An infrared emitter and receiver sit side by side on a small board and look out through one dark window, so stray light between them must be blocked. Take the middle of the board's front edge, at its top face, as datum. The two devices stand 5.3 mm to each side and 5 mm behind the edge. The window is 1.7 mm thick and follows a round front of about 60 mm radius; its outer face is about 7.8 mm ahead at its mid-height, 4.4 mm above the board. A slot of 1.9 × 8.9 mm passes through it there, in line with the datum. Behind the window the housing's wall is about 1.5 mm thick and begins, at mid-height, about 4.5 mm ahead of the board's edge. It has an opening on the same centre, which widens forward by 0.6° a side from 21.4 × 10.4 mm, measured 2 mm ahead of the board's edge. The board is 1.6 mm thick and slides forward into place. Use is indoors, without load. Each robot has three such places, with two slightly different window curves among them, which makes 9,000 a year.

Light can leak over the board, round the edges and sideways through the window itself. A soft, opaque part can close all three paths, and it also takes up the small difference between the two window curves. I choose silicone filled with carbon black, pressed in a mould.

The hood forms two tubes, shut at the rear and open to the board below and the window ahead. Its nose measures 21.6 × 10.6 mm, so it is squeezed by 0.05 to 0.09 mm on each side in the housing's tapered opening. The front is shaped to press 0.1 mm into the window with the flatter curve, of 62 mm radius; into the one of 56 mm it presses about 0.2 mm at the top and 0.4 mm at the bottom.

A middle wall of 1.8 × 8.8 mm continues through the window's slot to just below the outer face; without it, light would cross inside the window. Ahead of the board the hood drops below the board's top face. That step lets the board's front edge push the nose home. One core forms both tubes from the front.

The part in build123d (millimetres):

```python
"""Infrared hood. Two black tubes, shut behind, that stand on the ranging board and press on the dark window; the wall between them goes on through the window.
The origin is the middle of the board's underside, with -y forward and z up; the brief's datum lies at (0, -17, 1.6)."""

import math
from build123d import *

X = Vector(1, 0, 0)
Y = Vector(0, 1, 0)
UP = (Align.CENTER, Align.CENTER, Align.MIN)
PCB = 1.6
POD_FRONT = (-6, 73, 62)
STRIP_Z = 60
STRIP_DEEP = 1.5
RANGE_BOARD = (40, 34)
RANGE_Z = 54
RANGE_POD_Y = -42
HOOD, HOOD_BACK, HOOD_WALL, HOOD_GRIP = (21.6, 10.6), -9.2, 1, 0.1  # the infrared hood: its nose, and its rear face on the ranging board
SEPTUM = (1.8, 8.8)


def tan(degrees):
    return math.tan(math.radians(degrees))


def facing(y):
    """The plane of front views at y: its coordinates are x and z, and it looks forward."""
    return Plane.XZ.offset(-y)


def outline(points, radii=0, plane=Plane.XY):
    """A closed polygon with rounded corners."""
    points = [Vector(*p) for p in points]
    radii = radii if isinstance(radii, (list, tuple)) else [radii] * len(points)
    corners = []
    for k, (p, r) in enumerate(zip(points, radii)):
        a, b = (points[k - 1] - p).normalized(), (points[(k + 1) % len(points)] - p).normalized()
        half = math.radians(a.get_angle(b)) / 2
        corners.append([p + a * (r / math.tan(half)), p + (a + b).normalized() * (r / math.sin(half) - r), p + b * (r / math.tan(half))] if r else [p])
    edges = []
    for corner, following in zip(corners, corners[1:] + corners[:1]):
        if len(corner) > 1:
            edges.append(Edge.make_three_point_arc(*corner))
        if (following[0] - corner[-1]).length > 1e-6:
            edges.append(Edge.make_line(corner[-1], following[0]))
    return plane * Wire(edges)


def oblong(width, height, radius, plane=Plane.XY, at=(0, 0)):
    return outline([(at[0] + s * width / 2, at[1] + t * height / 2) for s, t in ((-1, -1), (1, -1), (1, 1), (-1, 1))], radius, plane)


def prism(wire, way):
    return Solid.extrude(Face(wire), way)


def block(xs, ys, zs):
    spans = [sorted(v) for v in (xs, ys, zs)]
    return Solid.make_box(*(b - a for a, b in spans), Plane(origin=[a for a, b in spans]))


def pin(at, way, d, length, draft=0):
    """A round bar from at along way, which widens by draft."""
    plane = Plane(at, z_dir=way)
    return Solid.make_cone(d / 2, d / 2 + length * tan(draft), length, plane) if draft else Solid.make_cylinder(d / 2, length, plane)


def other_hand(shape):
    return shape.mirror(Plane.YZ)


def pair(*shapes):
    """Features and their twins on the other side."""
    return [*shapes, *map(other_hand, shapes)]


def behind_window(less):
    """The housing's round front, at the flatter of its two curves, less under its face, as it lies from the ranging board."""
    y, z, r = POD_FRONT
    return pin((-HOOD[0], y - RANGE_POD_Y, z - RANGE_Z), X, 2 * (r - less), 2 * HOOD[0])


def hood_cells():
    """The emitter's and the receiver's room: open to the board below and to the window ahead."""
    width, roof = (HOOD[0] - SEPTUM[0]) / 2 - HOOD_WALL, STRIP_Z - RANGE_Z + HOOD[1] / 2 - HOOD_WALL
    return pair(block((SEPTUM[0] / 2, SEPTUM[0] / 2 + width), (HOOD_BACK - HOOD_WALL, -30), (PCB, roof)))


middle = (0, STRIP_Z - RANGE_Z)
with BuildPart() as hood:
    with BuildSketch(facing(HOOD_BACK)):
        with Locations(middle):
            RectangleRounded(*HOOD, 1)
    extrude(amount=20)
    add(behind_window(STRIP_DEEP - HOOD_GRIP), mode=Mode.INTERSECT)
    add(prism(oblong(*SEPTUM, 0.45, facing(-RANGE_BOARD[1] / 2), middle), -Y * 12) & behind_window(0))
    add(hood_cells(), mode=Mode.SUBTRACT)
    Box(*RANGE_BOARD, PCB, align=UP, mode=Mode.SUBTRACT)  # the board's edge pushes the nose home

result = hood.part
```
